- Sump that empties a window robot's drip tray into a hose by gravity.
- Datum: underside of the tray, at the centre of its 9 mm drain hole; x to the right. The tray is 1 mm aluminium sheet, and nothing may stand above its floor.
- Outlet: an elbow with G1/8 thread 6 mm long, hexagon 13 mm across, body 15 mm in diameter, clear bore 5.6 mm. It leaves to the left.
- It passes under the tray's end, where screw heads hang 1.7 mm down.
- A side arm begins 10.5 mm to the left of the hole's centre. Its lower part ends 10 mm behind that centre, and the elbow passes in front of it.
- Flow: 0.2 l/min of dirty water, with room to spare.
- Must stay tight under splashing and vibration.
- One per robot, 5 a year.

A 1 mm tray cannot hold a pipe thread, and a fitting through it would leave a rim that keeps water standing. I weld a small aluminium block under the hole instead, so the floor drains flush.

The block is 15 x 16 x 21 mm, sawn from flat bar. It reaches 9 mm to the left, which leaves 1.5 mm to the arm. A 9 mm bore goes down 16 mm and meets the G1/8 port in the left side. About 3 mm of metal stays beside and below the thread.

The port's axis lies 13 mm under the tray. The elbow then passes below the screw heads, and the water gains 14 mm of head from the floor. Through the 5.6 mm bore that gives 24.6 mm² x 0.52 m/s x 0.6, about 0.46 l/min, more than twice the flow asked.

The model, in OpenSCAD:

```openscad
// Drain well. Welded under the hole in the tray's floor, so that nothing stands above the floor; origin on its top, over its bore.

$fn = 96;

DRAIN_ELBOW_THREAD = 9.73;
WELL = [15, 16, 21];
WELL_BORE = 9;
WELL_DEEP = 16;
WELL_SIDE = 9;
WELL_PORT = 13;
WELL_TAP = 8;
PITCH = 0.907;
eps = 0.01;

// A hole down from the origin.
module bore(d, depth) {
    translate([0, 0, -depth])
        cylinder(d = d, h = depth + eps);
}

function pilot_depth(depth) = depth + 2.5 * PITCH;

// A blind tapped hole and the pilot hole under it.
module tapped(size, depth) {
    bore(size, depth);
    bore(size - PITCH, pilot_depth(depth));
}

// A hole down from the origin, with the drill's point.
module drilled(d, depth) {
    rotate_extrude()
        polygon([
            [0, -depth - 0.3 * d],
            [d / 2, -depth],
            [d / 2, eps],
            [0, eps]
        ]);
}

difference() {
    translate([-WELL_SIDE, -WELL[1] / 2, -WELL[2]])
        cube(WELL);
    drilled(WELL_BORE, WELL_DEEP);
    translate([-WELL_SIDE, 0, -WELL_PORT])  // G1/8 to ISO 228
        rotate([0, -90, 0])
            tapped(DRAIN_ELBOW_THREAD, WELL_TAP);
}
```
